The vertical shaft of a robot needs an end stop at each end of its travel. One design should serve both places: two per robot, 1,600 a year.

The shaft is 20 mm h7, hardened, and may not be drilled. Each stop strikes a rubber washer, 22 mm inside and 36 mm outside, with up to 750 N from the drive. At the upper place the shaft has a groove with a round-wire ring in it, 2 mm thick and 22 mm across; the blow pushes the stop toward that ring, and the ring must not jump out. At the lower place there is no ring.

The upper stop also dips through a 42 mm opening in the cover. Dealers must be able to loosen both stops with a hex key. They sit in the open, where hands and tools touch them.

A split clamp collar grips the shaft without marking it. I turn it from 303 stainless, which needs no plating in the bore and stays clean in the open. Drilling, tapping and slitting follow on the mill.

The outside is 36 mm, the same as the rubber washer, and passes the 42 mm opening with 3 mm to spare. The thickness is 10 mm, enough for one M4 screw across a 1.2 mm slit. The screw lies 14 mm off the axis, its head in a notch and reaching a radius of 19 mm, still 2 mm inside the opening.

One face has a recess, 22.2 mm wide and 2.5 mm deep. At the upper place it swallows the wire ring: the collar bears on the ring and at the same time shuts it in its groove, so the blow doesn't rely on friction.

At the lower place only the clamp holds. Its grip against 750 N is to be tested.

The part in CadQuery (millimetres):

```python
"""Stop collar."""

import cadquery as cq

LEAD_IN = 0.5
CLEAR = {3: 3.4, 4: 4.5, 5: 5.5, 6: 6.6, 8: 9}

QUILL_D = 20
COLLAR_D, COLLAR_T = 36, 10
COLLAR_SLIT, COLLAR_SCREW_X, COLLAR_SCREW_SEAT, COLLAR_NOTCH = 1.2, 14, 3.5, 7.5
SNAP_SEAT_D = 22.2
SNAP_SEAT = 2.5


def stop_collar_profile():
    bore, rim, snap, seat = QUILL_D / 2, COLLAR_D / 2, SNAP_SEAT_D / 2, COLLAR_T - SNAP_SEAT
    return [
        (bore, LEAD_IN),
        (bore + LEAD_IN, 0),
        (rim - LEAD_IN, 0),
        (rim, LEAD_IN),
        (rim, COLLAR_T - LEAD_IN),
        (rim - LEAD_IN, COLLAR_T),
        (snap + 0.3, COLLAR_T),
        (snap, COLLAR_T - 0.3),
        (snap, seat),
        (bore, seat),
    ]


collar = cq.Workplane("XZ").polyline(stop_collar_profile()).close().revolve(360, (0, 0), (0, 1))

slit = cq.Workplane("XY").box(COLLAR_D, COLLAR_SLIT, COLLAR_T, centered=(False, True, False))

notch_run = COLLAR_D - COLLAR_SCREW_X
notch = (
    cq.Workplane("XZ", origin=(COLLAR_SCREW_X + notch_run / 2, -COLLAR_SCREW_SEAT, COLLAR_T / 2))
    .slot2D(notch_run + COLLAR_NOTCH, COLLAR_NOTCH)
    .extrude(COLLAR_D - COLLAR_SCREW_SEAT)
)

screw = cq.Workplane("XZ", origin=(COLLAR_SCREW_X, 0, COLLAR_T / 2))
head = screw.circle(CLEAR[4] / 2).extrude(COLLAR_SCREW_SEAT)
thread = screw.circle(4 / 2).extrude(-14)

result = collar.cut(slit).cut(notch).cut(head).cut(thread)
```
